In a servo's gear train, the first reduction wheel needs a pinion to pass its torque on. Both turn together on a fixed, hardened 1.0 mm pin, at up to 6,700 rpm, greased, with 4.6 mN m when the motor stalls.

Heights are from the gear deck. The brass wheel, 0.6 mm thick with a 2.0 mm bore, lies from 0.2 to 0.8 and must be fixed to you. You drive a wheel of 31 teeth, module 0.3, profile shift −0.55, lying from 1.2 to 2.0, at 5.7 mm centres. A support face at 0.15 carries you, and another gear on the same pin begins at 2.4; it may rest on your upper end. We build 5,000 servos a year, one of these in each.

Centres of 5.7 mm at module 0.3 leave 7 teeth. So few would be badly undercut, so they get a profile shift of +0.55, which cancels the wheel's and keeps the centres. The tips are shortened to 2.925 mm across to keep a land.

The root radius is 0.84 mm. With a 1.03 mm bore for the pin, 0.32 mm of steel is left under each tooth, so the material is hardened 42CrMo4; it also runs directly on the pin.

The length is 2.15 mm, from 0.2 to 2.35. That leaves 0.05 mm of play under the next gear, which rests on this end, so no washer is needed.

Teeth are hobbed from end to end. Over the lowest 0.6 mm the blank is turned smaller, which leaves only stubs there; after hardening they are ground to 2.03 mm across. Pressed into the brass wheel's 2.0 mm bore, they bite like a knurl, and a small taper at the end leads them in.

The part in build123d (millimetres):

```python
"""First pinion. z = 0 is its lower end, 0.2 above the gear deck."""

from math import acos, cos, degrees, pi, radians, sin, tan
from build123d import *

MODULE = 0.3
PRESSURE, TOPPING, BACKLASH = 20, 0.35, 0.02
PINION = (7, 0.55)
FIRST_FACE = 0.6
SECOND_FACE = 0.8
FIRST_BORE = 2
TIGHT = 0.03
RUN = 0.03
END_PLAY, LEAD_IN = 0.05, 0.1
WHEEL_GAP = 0.4
GEAR_1_Z = 0.2
GEAR_2_Z = GEAR_1_Z + FIRST_FACE + WHEEL_GAP
GEAR_3_Z = GEAR_2_Z + SECOND_FACE + WHEEL_GAP
PINION_1_L = GEAR_3_Z - END_PLAY - GEAR_1_Z
PIN_D = 1
PIN_BORE = PIN_D + RUN


def polar(r, angle):
    return r * cos(radians(angle)), r * sin(radians(angle))


def tip_d(gear):
    """Outside diameter; the pinions are topped to keep a land."""
    teeth, shift = gear
    return MODULE * (teeth + 2 + 2 * shift - (TOPPING if shift > 0 else 0))


def half_tooth(gear, r):
    """Half the angle that an involute tooth takes up at radius r."""
    teeth, shift = gear
    a = radians(PRESSURE)
    b = acos(min(MODULE * teeth / 2 * cos(a) / r, 1))
    return degrees((pi / 2 + 2 * shift * tan(a) - BACKLASH / MODULE) / teeth + tan(a) - a - tan(b) + b)


def teeth_sketch(gear):
    """Involute teeth, the first on +x."""
    teeth, shift = gear
    top, root = tip_d(gear) / 2, MODULE * (teeth / 2 - 1.25 + shift)
    start = max(root, MODULE * teeth / 2 * cos(radians(PRESSURE)))
    flank = [(r, half_tooth(gear, r)) for r in (start, (start + top) / 2, top)]
    foot, crest, pitch = flank[0][1], flank[2][1], 360 / teeth
    with BuildLine(mode=Mode.PRIVATE) as tooth:
        for side in (-1, 1):
            ThreePointArc(*[polar(r, side * half) for r, half in flank])
            if start > root:
                Line(polar(root, side * foot), polar(start, side * foot))
        ThreePointArc(polar(top, -crest), (top, 0), polar(top, crest))
        Line(polar(root, foot), polar(root, pitch - foot))
    with BuildSketch(mode=Mode.PRIVATE) as outline:
        make_face([edge.rotate(Axis.Z, k * pitch) for k in range(teeth) for edge in tooth.edges()])
    return outline.sketch


def turned(points):
    """A body of revolution about z from its half section [(r, z), ...]."""
    with BuildPart(mode=Mode.PRIVATE) as body:
        with BuildSketch(Plane.XZ):
            with BuildLine():
                Polyline(*points, close=True)
            make_face()
        revolve(axis=Axis.Z)
    return body.part


gear = PINION
length = PINION_1_L
seat_d = FIRST_BORE
seat_l = FIRST_FACE
bore = PIN_BORE

seat_r, tip_r = (seat_d + TIGHT) / 2, tip_d(gear)
with BuildPart() as part:
    extrude(teeth_sketch(gear), amount=length)
    add(turned([(seat_r - 0.05, 0), (tip_r, 0), (tip_r, seat_l), (seat_r, seat_l), (seat_r, 0.15)]), mode=Mode.SUBTRACT)
    with Locations((0, 0, length)):
        CounterSinkHole(bore / 2, bore / 2 + LEAD_IN, counter_sink_angle=90)

result = part.part
```
